This screw works a wire clamp in a relay socket. It stands on a fixed brass bar and draws a tapped steel frame toward its head.

- Datum: top of the bar, z = 0, on the screw's axis.
- The frame is tapped M3 x 0.5 through its 1.9 mm roof. The roof lies at z 0.2 to 2.1 when open, where a seat stops it, and at z 3.4 to 5.3 when shut.
- Above is a plastic ceiling at z 8.5 with a 4.9 mm access hole. The cell under it is 6 mm wide, and the screw is fitted from below.
- Tightened with 0.6 N·m, which gives 1,000 N; fitters also lean on it with 100 N.
- Slotted and cross-tip drivers must both fit.
- Turned out too far, it must neither fall out nor push the ceiling off.
- 1,600,000 a year, in dry cabinets.

At 1.6 million a year the screw is cold headed from 23MnB4 wire, thread rolled, hardened and zinc plated.

- The head is 5.6 mm across. It can't pass the 4.9 mm hole, and it turns in the 6 mm cell with 0.2 mm a side.
- The shank is 6 mm long, so the head's underside stays 0.7 mm above the shut frame.
- The last 1.5 mm is a plain dog point, 2.3 mm across. With the frame on its seat, thread is engaged only from z 1.5 to 2.1. After 0.6 mm of lift the screw runs free and can't push on the ceiling.
- The head is domed, 1.6 mm high at the rim and 2.2 mm in the middle. That leaves about 0.75 mm under the hole's edge for this lift.
- The flat point presses the bar with 1,000/4.15 = 241 MPa.
- The head has a slot 0.8 mm wide and 1 mm deep, and a cross 1.4 mm deep.

CAD program (CadQuery, mm):

```python
"""Terminal screw. Here z = 0 is the head's underside, 6 mm above the top of the bar.

The open frame runs off the thread onto the plain dog point, so that the screw can't jack the ceiling off.
"""

import math

import cadquery as cq

THREAD = 3
SHANK = 6
POINT = 0.3
DOG_D = 2.3
DOG_L = 1.5
HEAD_D = 5.6
HEAD_RIM, HEAD_H = 1.6, 2.2
DRIVE_W, SLOT_DEPTH, CROSS_L, CROSS_CORE, CROSS_DEPTH = 0.8, 1, 3.2, 1.6, 1.4

# The domed top is level at the screw's axis
DOME_H = HEAD_H - HEAD_RIM
DOME_R = ((HEAD_D / 2) ** 2 + DOME_H**2) / (2 * DOME_H)
DOME_MID = math.asin(HEAD_D / 2 / DOME_R) / 2


def level(z):
    return cq.Workplane("XY").workplane(offset=z)


def cross_recess():
    return (
        cq.Sketch()
        .rect(CROSS_L, DRIVE_W)
        .rect(DRIVE_W, CROSS_L)
        .rect(CROSS_CORE, CROSS_CORE, angle=45)
        .clean()
    )


screw = (
    cq.Workplane("XZ")
    .moveTo(0, HEAD_H)
    .lineTo(0, -SHANK)
    .lineTo(DOG_D / 2, -SHANK)
    .lineTo(DOG_D / 2, DOG_L - SHANK)
    .lineTo(THREAD / 2, DOG_L + POINT - SHANK)
    .lineTo(THREAD / 2, 0)
    .lineTo(HEAD_D / 2, 0)
    .lineTo(HEAD_D / 2, HEAD_RIM)
    .threePointArc(
        (DOME_R * math.sin(DOME_MID), HEAD_H - DOME_R * (1 - math.cos(DOME_MID))),
        (0, HEAD_H),
    )
    .close()
    .revolve(360, (0, 0), (0, 1))
)
screw = screw.cut(level(HEAD_H).placeSketch(cross_recess()).extrude(-CROSS_DEPTH))
screw = screw.cut(level(HEAD_H).rect(2 * HEAD_D, DRIVE_W).extrude(-SLOT_DEPTH))

result = screw
```
